The sloping nose of a tugger vehicle is closed by a lid, of which this is the flat top; 150 a year are needed, for dry halls. All positions are in its plane, which falls 20 degrees forward, from the middle of its rear edge. A bevelled rim of 2 mm steel is joined round its front and sides, falling away at 50 degrees; the rim's upper corner line is 316 mm wide, reaches 163 mm forward and turns with 98 mm radii. Three M4 screws sit 10 mm forward, at centre and ±143 mm. Two upright 14 mm posts, welded under the sheet 114 mm forward and at ±92 mm, carry the front. An upright scanner, 72 mm wide, passes through from 86 to 148 mm forward. A whip antenna with a 17 mm knuckle, fitted from above afterwards, crosses the plane 41 mm forward and 116 mm to the right, leaning back at 25 degrees to it; the whip is 13 mm thick there. The knuckle goes straight down, and its upright axis meets the plane 51 mm forward.

A flat 2 mm DC01 sheet matches the rim it is welded to, and one laser cut gives the outline and every opening. The edges are brushed and the lid is coated once it is welded.

The outline stands 1.5 mm inside the rim's corner line, with front corners of 96.5 mm radius. The two sheet edges then form an open groove for the weld, which can be ground to a round corner.

The scanner's opening is 92 × 104 mm with 6 mm corners. It leaves 10 mm on each side, about 5 mm in front, and more behind.

The antenna's slot is 26 mm wide, so the 17 mm knuckle passes with 4.5 mm to spare on each side. The whip crosses the sheet so flatly that its 13 mm become an oval 13 / sin 25° = 31 mm long, hence a slot length of 54 mm. The slot runs from 12 to 66 mm forward, which leaves the knuckle 4.6 mm at the front end and the whip some 13 mm behind. If it lay 4 mm further back, the knuckle would clear the sheet by only 0.8 mm, which the welded frame and lid can use up. Three 4.5 mm holes take the screws.

The model, in build123d:

```python
"""Nose deck. Its edge and the rim's leave a groove for the weld, which is ground round.
The top face is at z = 0 and +y points back; y = 0 lies 170 mm behind the rear edge."""

import math
from build123d import *

def sin(degrees):
    return math.sin(math.radians(degrees))


def tan(degrees):
    return math.tan(math.radians(degrees))


SIDES = (1, -1)  # the rear and front ends of the antenna's slot
CLEAR = {2.5: 2.9, 3: 3.4, 4: 4.5, 5: 5.5, 6: 6.6, 8: 9}  # clearance holes, ISO 273 medium
WIDTH = 350
SKIN = 2
HALF = WIDTH / 2
SHOULDER = 50
SHOULDER_H = 20
TOP_HALF = HALF - SHOULDER_H / tan(SHOULDER)
NOSE_FRONT, NOSE_REAR, NOSE_DECK_R = -333, -170, 98
NOSE_SCREWS = [(x, -180) for x in (-143, 0, 143)]
SCANNER_HOLE = (0, -272), 92, 104
ANTENNA_X = -116
ANTENNA_SLOT = (ANTENNA_X, -209), 54, 26
ADD, CUT = Mode.ADD, Mode.SUBTRACT


def level(z):
    """Sketch in x and y; depths run toward +z."""
    return Plane.XY.offset(z)


def outline(plane, corners):
    """A polygon; a third number rounds that corner."""
    with BuildSketch(plane) as sketch:
        Polygon(*[c[:2] for c in corners], align=None)
        for c in corners:
            if len(c) > 2:
                fillet(sketch.vertices().sort_by_distance((c[0], c[1], 0))[0], c[2])
    return sketch.sketch


def prism(plane, corners, depth, mode=ADD):
    extrude(outline(plane, corners), amount=depth, dir=plane.z_dir, mode=mode)


def pads(plane, spots, width, height, depth, radius=0, mode=ADD):
    with BuildSketch(plane) as sketch:
        with Locations(*spots):
            RectangleRounded(width, height, radius) if radius else Rectangle(width, height)
    extrude(sketch.sketch, amount=depth, dir=plane.z_dir, mode=mode)


def rounds(plane, spots, d, depth, mode=ADD):
    with BuildSketch(plane) as sketch:
        with Locations(*spots):
            Circle(d / 2)
    extrude(sketch.sketch, amount=depth, dir=plane.z_dir, mode=mode)


def holes(plane, spots, d, depth):
    rounds(plane, spots, d, depth, CUT)


def oblong(plane, a, b, width, depth, mode=ADD):
    """Two half circles about a and b, and what lies between them."""
    with BuildSketch(plane) as sketch:
        with Locations(((a[0] + b[0]) / 2, (a[1] + b[1]) / 2)):
            SlotCenterToCenter(math.dist(a, b), width, rotation=math.degrees(math.atan2(b[1] - a[1], b[0] - a[0])))
    extrude(sketch.sketch, amount=depth, dir=plane.z_dir, mode=mode)


inset, ((x, y), length, width) = SKIN * sin(SHOULDER), ANTENNA_SLOT
half, tip, radius = TOP_HALF - inset, NOSE_FRONT + inset, NOSE_DECK_R - inset
with BuildPart() as part:
    prism(level(0), [(-half, tip, radius), (half, tip, radius), (half, NOSE_REAR), (-half, NOSE_REAR)], -SKIN)
    pads(level(0), [SCANNER_HOLE[0]], *SCANNER_HOLE[1:], -SKIN, 6, CUT)
    oblong(level(0), *[(x, y + k * (length - width) / 2) for k in SIDES], width, -SKIN, CUT)
    holes(level(0), NOSE_SCREWS, CLEAR[4], -SKIN)

result = part.part
```
